A lidded trailer body needs a hold for 30 kg that keeps out dust and splashes to IP54, joined to a deck that carries the outer shells all round. With z from the ground, y forward from the axle and x from the centre (mm), the hold rests on a wooden floor at z = 234, which has eight M6 nuts at x ±143, y = 80, 140, 220 and 262, and a battery opening 248 × 270 centred on y = 180, under a hatch with a gasket that the middle four nuts hold; the deck's top lies at about z = 413 over y = 100, tilted 1.1 degrees nose down, under a ring 452 wide and 683 long with eight M5 screws. Two M6 posts at x ±74, y = 424 also hold the deck, a cable with an M12 plug passes beside them, an emergency stop receiver stands on the deck on two M4 screws at x = 90, y = 454 and 518, the hold may take up y -60 to 385 at the deck, and 200 are needed a year. Lower down, the hold must clear a brake actuator behind it, whose front stands at y = -52 up to z = 376, and two frame tubes at x ±53, which rise forward at 50 degrees and pass y = 360 at the wooden floor's top.

Hold and deck are one vacuum-formed ABS piece, about 3 mm thick, so no joint between them can leak. The wooden floor carries the payload; the liner only contains it.

The hold is about 180 mm deep. Its walls lean out by about 4 degrees for release, and 25 mm rounds at the floor keep the sheet from thinning and are easy to wipe. The deck is formed at the 1.1 degree tilt, so the ring above lies flat on it while the hold's floor stays level.

After forming, the deck's outline is routed just inside the ring's edge, where it stays hidden. The battery opening is cut to match the wood below, with 45 mm corner radii that don't start cracks.

Holes are drilled in a jig with room for the scatter of formed sheet: 7 mm for the M6 floor screws, and 9 mm at the posts. An 18 mm hole passes the cable's plug and takes a split grommet.

The part in FreeCAD (millimetres):

```python
"""Cargo liner."""

import math
import FreeCAD as App
import Part
from FreeCAD import Vector

WALL, FLAT_WALL = 3, 3.2  # formed ABS; flat floors thin less
PEAK = 0.06  # the plans come to a slight peak at both ends, which is the draft of the half shells
BELT_PLAN = (-92, 160, 601, 233, 3.4, 2.6)
WAIST_Z = 417
RAKE = 1.1  # the body stands nose down by this angle
BODY = App.Placement(Vector(0, 0, 0), App.Rotation(Vector(1, 0, 0), -RAKE), Vector(0, 100, WAIST_Z))
FLANGE_T = 3
FLANGE_GAP = 1
DECK_INSET = 13
SEAM_SCREW_INSET = 22
SEAM_SCREW_ANGLES = (27, 90, 128, 160)
DECK_Z, DECK_BLANK = WAIST_Z - FLANGE_GAP - FLANGE_T, ((-260, 260), (-120, 630))
LINER_TOP_PLAN, LINER_FLOOR_PLAN, LINER_R = (-50, 170, 377, 194, 3.2, 4), (-37, 170, 364, 180, 3.2, 4), 25
LINER_SCREWS, HATCH_SCREWS = ([(x, y) for y in rows for x in (-143, 143)] for rows in ((80, 262), (140, 220)))
DECK_POSTS = [(-74, 424), (74, 424)]
HATCHWAY = (248, 270)
HATCHWAY_Y = 180
HATCHWAY_R = 45
LOOM_WAY, BUSH_D = (20, 402), 18  # the body loom's hole in the deck, which passes its M12 plug
FRAME_TOP = 225
FLOOR_T = 9
FLOOR_Z = FRAME_TOP + FLOOR_T
RADIO_STOP, RADIO_STOP_LENGTH = (90, 486), 50  # a bought box with two ears, lengthwise on the deck


def ring(plan, z, inset=0):
    """A closed line round the body, as a function of the angle from the tail."""
    tail, widest, nose, half, tail_n, nose_n = plan

    def point(angle):
        s, c = math.sin(math.radians(angle)), math.cos(math.radians(angle))
        n, reach = (tail_n, widest - tail) if c > 0 else (nose_n, nose - widest)
        r = (abs(s) ** n + abs(c) ** n) ** (-1 / n)
        x = (half - inset) * r * s
        return Vector(x, widest - (reach - inset - PEAK * (math.hypot(x, 6) - 42)) * r * c, z)

    return point


def loop(line):
    """The ring as a closed spline, with its seam on the left flank."""
    curve = Part.BSplineCurve()
    curve.interpolate(Points=[line(a) for a in range(-90, 270, 5)], PeriodicFlag=True,
                      Parameters=[float(i) for i in range(73)])
    return Part.Wire([curve.toShape()])


def zone(x, y, z):
    """A block from three (low, high) pairs."""
    return Part.makeBox(x[1] - x[0], y[1] - y[0], z[1] - z[0], Vector(x[0], y[0], z[0]))


SIDES = (-1, 1)
DOWN = Vector(0, 0, -1)


def through(points, top, thickness, d):
    return [Part.makeCylinder(d / 2, thickness + 6, Vector(x, y, top), DOWN) for x, y in points]


def deck_holes(points, d):
    """Holes square to the raked deck."""
    along = BODY.Rotation.multVec(DOWN)
    return [Part.makeCylinder(d / 2, 8, BODY.multVec(Vector(x, y, DECK_Z + 1)), along) for x, y in points]


SEAM_SCREWS = [tuple(ring(BELT_PLAN, 0, SEAM_SCREW_INSET)(s * a))[:2] for a in SEAM_SCREW_ANGLES for s in SIDES]
EARS = [(RADIO_STOP[0], RADIO_STOP[1] + s * (RADIO_STOP_LENGTH / 2 + 7)) for s in SIDES]


def deck_outline():
    line = ring(BELT_PLAN, DECK_Z, DECK_INSET)

    def point(angle):
        p = BODY.multVec(line(angle))
        return Vector(p.x, p.y, 0)

    return Part.Face(loop(point))


CARGO_LINER_BORES = [*deck_holes(SEAM_SCREWS, 6), *deck_holes([LOOM_WAY], BUSH_D), *deck_holes(EARS, 4.5),
                     *through(LINER_SCREWS + HATCH_SCREWS, FLOOR_Z + 4, FLAT_WALL, 7),
                     *through(DECK_POSTS, DECK_Z - 5, FLAT_WALL, 9)]


def liner_body(depth):
    """The hold and the deck round it, as a solid: depth 0 is the liner's underside."""
    flat = FLAT_WALL if depth else 0
    floor = FLOOR_Z + flat
    body = Part.makeLoft([loop(ring(LINER_FLOOR_PLAN, FLOOR_Z - 2, depth)),
                          loop(ring(LINER_TOP_PLAN, DECK_Z + 8, depth))], True, True)
    body = body.cut(zone(*DECK_BLANK, (FLOOR_Z - 10, floor))).Solids[0]
    body = body.makeFillet(LINER_R - depth, [e for e in body.Edges if abs(e.CenterOfMass.z - floor) < 0.01])
    slab = zone(*DECK_BLANK, (DECK_Z - FLAT_WALL + flat, DECK_Z + 25)).transformed(BODY.toMatrix())
    body = body.fuse(slab).removeSplitter().Solids[0]
    deck = max((f for f in body.Faces if isinstance(f.Surface, Part.Plane) and len(f.Wires) > 1), key=lambda f: f.Area)
    rim = [e for e in deck.Edges if not isinstance(e.Curve, Part.Line)]
    return body.makeFillet(3 + depth, rim)


def hatchway():
    """The opening over battery, fuse and boards."""
    x, y = (size / 2 for size in HATCHWAY)
    block = zone((-x, x), (HATCHWAY_Y - y, HATCHWAY_Y + y), (0, FLOOR_Z + 10))
    return block.makeFillet(HATCHWAY_R, [e for e in block.Edges if e.BoundBox.ZLength > 1])


sheet = zone(*DECK_BLANK, (DECK_Z - FLAT_WALL, DECK_Z)).transformed(BODY.toMatrix())
level = BODY.inverse()
skins = [f for depth in (0, WALL) for f in liner_body(depth).Faces
         if all(level.multVec(v.Point).z < DECK_Z + 1 for v in f.Vertexes)]
shell = Part.Compound([*skins, *sorted(sheet.Faces, key=lambda f: f.Area)[:4]])
shell.sewShape()
liner = Part.Solid(shell.Shells[0])
liner.fix(1e-6, 1e-6, 1e-3)
liner = liner.common(deck_outline().extrude(Vector(0, 0, DECK_Z + 10)))
liner = liner.cut([*CARGO_LINER_BORES, hatchway()])

result = liner
Part.show(result)
```
